On a 94 mm propeller with three swinging blades, this part closes the hub from above and holds the upper ends of the blade pins. With z = 0 at the tops of the three ribs on which it rests, the pins are 1.5 mm thick, 3.9 mm from the axis, 120° apart, and rise to z 0.9. The hub is 11 mm in diameter. One M1.6 × 8 screw, its head 3.2 mm wide and 1.3 mm high, comes down the axis into the motor shaft, whose thread runs from 4.0 to 8.2 mm below z = 0. At 21,000 rpm each blade pulls outward with 31 N, a little under half of it on this end of its pin. The part must also press flat on the felt washers over the blade roots. Yearly need: 400.

At 21,000 rpm the cap has to run true, so I turn it from 6061-T6 bar. The pin holes are milled from below with a 1 mm end mill, which leaves their floors flat: a drill's point would go 0.5 mm deeper and take half the roof over them.

Each pin pushes with about 15 N on 0.9 mm of its length: 15 / (1.5 × 0.9) = 11 MPa. The holes are 1.55 mm wide and blind, 1.1 mm deep, so that no pin touches bottom before the cap sits on its ribs. The cap is 2.1 mm thick, which leaves a closed roof of 1 mm over them. Outside each hole 0.8 mm of metal remains to the 11 mm rim.

The screw's head lies in a 3.5 mm counterbore, 1.5 mm deep, and so ends below the top. Its seat is 0.6 mm above the cap's underside, and the M1.6 × 8 screw then has 3.4 mm of thread in the shaft. The underside is plain and flat, to press evenly on all three washers.

CAD program (CadQuery, mm):

```python
"""Hub cap."""

import cadquery as cq

BLADES = 3
HUB_D, HUB_H, HUB_CBORE, HUB_SEAT, HUB_CHAMFER = 11, 7.5, 3.5, 6, 0.2
HUB_SCREW_CLEAR = 1.8
HUB_CAP_Z = 5.4
HUB_CAP_T, HUB_CAP_HOLES = HUB_H - HUB_CAP_Z, 1.1
BLADE_PIN_R = 3.9
BLADE_PIN_HOLE = 1.55

pin_holes = (
    cq.Workplane("XY")
    .polarArray(BLADE_PIN_R, 0, 360, BLADES)
    .circle(BLADE_PIN_HOLE / 2)
    .extrude(HUB_CAP_HOLES)
)

result = (
    cq.Workplane("XY")
    .circle(HUB_D / 2)
    .extrude(HUB_CAP_T)
    .faces(">Z")
    .edges()
    .chamfer(HUB_CHAMFER)
    .faces(">Z")
    .workplane(origin=(0, 0, HUB_CAP_T))
    .cboreHole(HUB_SCREW_CLEAR, HUB_CBORE, HUB_H - HUB_SEAT)
    .cut(pin_holes)
)
```
